This housing keeps a grating, two slits and their drives in fixed relation, in the dark. Datum: the grating's axis, at the underside; mm.

- Grating spindle: two bearings 5 x 16 x 5, stacked from z 4 to 14. Its arm reaches 35 toward +y and swings from there 39 degrees toward +x, never toward the back; its tail reaches 25.
- Slits: 8 mm discs, 80 from the axis at 0 and 24 degrees, z 34; 2 mm keys 4.3 above centre. M9 x 1 fibre ferrules seat at 88.
- Actuator: on a face at x −40, centred y 26.5, z 29; nose 12.8, M3 at ±17.5 vertically.
- Filter motor: on a face at x 88, y −16.5, z 34; nose 7.9, M3 at ±13.5 vertically. It turns a 46 mm wheel inside. M4 sensor at y −33.
- Return spring post: M3 at (36,−20), seat z 21.5.
- Deck: M3 from below at (−35,−34), (−35,37), (82,0).

A flat lid closes the top; a circuit board hangs at z 70. We need 1,200 a year.

Slits and grating must not shift against each other, so one rigid piece holds them all. At 1,200 a year, milling it from solid would waste most of each block. I cast it in A356 by gravity die and mill only the faces and bores that locate something.

The box is 60 mm high, with a 5 mm floor and 4 mm side walls drafted 1.5 degrees. The nose wall is 11 mm or more: each slit seats 8 mm deep in it, and nearly 4 mm of metal remains behind. The back wall is 8 mm or more for the actuator's threads. One nose face is turned 24 degrees to stand square to its beam.

A 25 mm boss surrounds the bearings. Their bore is 16.03 mm, leaving room for adhesive. A second boss carries the spring post. Fillets of 3 mm round the floor help the metal flow, and black paint absorbs stray light.

CAD program (CadQuery, mm):

```python
"""Monochromator box."""

import math
import cadquery as cq

UP = (0, 0, 1)
DOWN = (0, 0, -1)
LEFT = (-1, 0, 0)
RIGHT = (1, 0, 0)
PITCH = {3: 0.5, 4: 0.7, 5: 0.8, 9: 1}
BLIND = 8


def sin(angle): return math.sin(math.radians(angle))


def cos(angle): return math.cos(math.radians(angle))


def tan(angle): return math.tan(math.radians(angle))


def grid(x, y, dx, dy): return sorted({(x + i * dx / 2, y + j * dy / 2) for i in (-1, 1) for j in (-1, 1)})


def level(points, z): return [(x, y, z) for x, y in points]


# kind: drill, ream, tap (all through); flat, seat (bored), blind (tapped); thread (in a bore)
def bores(points, along, d, depth, kind="drill"): return [(p, along, d, depth, kind) for p in points]


SPRING_SPAN = 36
OPTIC_D = 8
PORT_THREAD = 9
ARM = 80
DEVIATION = 24
BEAM_Z = 34
SLIT_KEY = 4.3
KEYWAY_D = 2
BOX_BACK, BOX_NOSE, BOX_SIDES, BOX_H, BOX_FLOOR, BOX_DRAFT, BOX_WALLS, BOX_STOCK = -40, 88, (-46, 47), 60, 5, 1.5, (8, 11, 4), 1.5
BEARING = (5, 16, 5)
BEARING_Z = 4
ARM_Z = 15.5
ARM_T = 6
BOND = 0.03
ARM_HOOK = (0, -20)
ACTUATOR_AT = (26.5, 29)
ACTUATOR_EARS = 35
WHEEL_Y = -16.5
WHEEL_EARS = 27
INDEX_Y = 2 * WHEEL_Y
BOX_HOOK = (ARM_HOOK[0] + SPRING_SPAN, ARM_HOOK[1])
LID_SCREWS, BOX_SCREWS = [(-36, -36), (-36, 39), (82.5, -36), (82.5, 13)], [(-35, -34), (-35, 37), (82, 0)]
ACTUATOR_SCREWS = [(BOX_BACK, y, z) for y, z in grid(*ACTUATOR_AT, 0, ACTUATOR_EARS)]
WHEEL_SCREWS = [(BOX_NOSE, y, z) for y, z in grid(WHEEL_Y, BEAM_Z, 0, WHEEL_EARS)]
BOX_HOLES = (bores([(0, 0, BEARING_Z + 2 * BEARING[2])], DOWN, 13, BEARING_Z + 2 * BEARING[2])
             + bores([(0, 0, BEARING_Z + 2 * BEARING[2])], DOWN, BEARING[1] + BOND, 2 * BEARING[2], "seat")
             + bores(level(LID_SCREWS, BOX_H) + level([BOX_HOOK], ARM_Z + ARM_T), DOWN, 3, BLIND, "blind") + bores(level(BOX_SCREWS, 0), UP, 3, BLIND, "blind")
             + bores([(BOX_BACK, *ACTUATOR_AT)], RIGHT, 13, 10) + bores(ACTUATOR_SCREWS, RIGHT, 3, 10, "tap")
             + bores([(BOX_NOSE, WHEEL_Y, BEAM_Z)], LEFT, 8, 13) + bores(WHEEL_SCREWS, LEFT, 3, 13, "tap") + bores([(BOX_NOSE, INDEX_Y, BEAM_Z)], LEFT, 4, 13, "tap")
             + [((BOX_NOSE * cos(a), BOX_NOSE * sin(a), BEAM_Z), (-cos(a), -sin(a), 0), *size) for a in (DEVIATION, 0)
                for size in ((4, 14, "drill"), (OPTIC_D, BOX_NOSE - ARM, "flat"), (PORT_THREAD, 6, "thread"))])
KEYWAYS = [((BOX_NOSE * cos(a), BOX_NOSE * sin(a), BEAM_Z + SLIT_KEY), (-cos(a), -sin(a), 0), KEYWAY_D, BOX_NOSE - ARM, "flat") for a in (DEVIATION, 0)]


def pillar(d, z0, z1, top, at=(0, 0)):
    return cq.Solid.makeCone(d / 2, top / 2, z1 - z0, cq.Vector(*at, z0))


def drill(body, holes):
    for at, along, d, depth, kind in holes:
        plane = cq.Plane(at, normal=along)
        body = body.cut(cq.Workplane(plane).circle(d / 2).extrude(depth))
        if kind == "blind":
            body = body.cut(cq.Workplane(plane).circle((d - PITCH[d]) / 2).extrude(depth + 2.5))
    return body


def box_outline(ends, sides):
    """The monochromator's plan, grown by ends (back, nose) and sides."""
    back, nose, y0, y1 = BOX_BACK - ends[0], BOX_NOSE + ends[1], BOX_SIDES[0] - sides, BOX_SIDES[1] + sides
    return [(back, y0), (nose, y0), (nose, nose * tan(DEVIATION / 2)), ((nose - y1 * sin(DEVIATION)) / cos(DEVIATION), y1), (back, y1)]


def drafted(ends, sides, z0, z1, r):
    """A block with round corners, narrowing from z0 down to z1."""
    def plan(inset):
        outline = box_outline((ends[0] - inset, ends[1] - inset), sides - inset)
        return cq.Sketch().polygon(outline + outline[:1]).vertices().fillet(r - inset)

    foot = plan((z0 - z1) * tan(BOX_DRAFT)).moved(cq.Location((0, 0, z1 - z0)))
    return cq.Workplane("XY", origin=(0, 0, z0)).placeSketch(plan(0), foot).loft()


def box_casting():
    return (
        drafted((BOX_STOCK + 2, BOX_STOCK + 2), 0, BOX_H + BOX_STOCK, -BOX_STOCK, r=6)
        .cut(drafted((-BOX_WALLS[0], -BOX_WALLS[1]), -BOX_WALLS[2], BOX_H + BOX_STOCK, BOX_FLOOR, r=6))
        .union(pillar(25, BOX_FLOOR, BEARING_Z + 2 * BEARING[2], top=24))
        .union(pillar(10, BOX_FLOOR, ARM_Z + ARM_T, top=8.5, at=BOX_HOOK))
        .edges()
        .filter(lambda e: abs(e.Center().z - BOX_FLOOR) < 0.01)
        .fillet(3)
    )


box = box_casting().intersect(cq.Workplane("XY").polyline(box_outline((0, 0), 2)).close().extrude(BOX_H))
result = drill(box, BOX_HOLES + KEYWAYS)
```
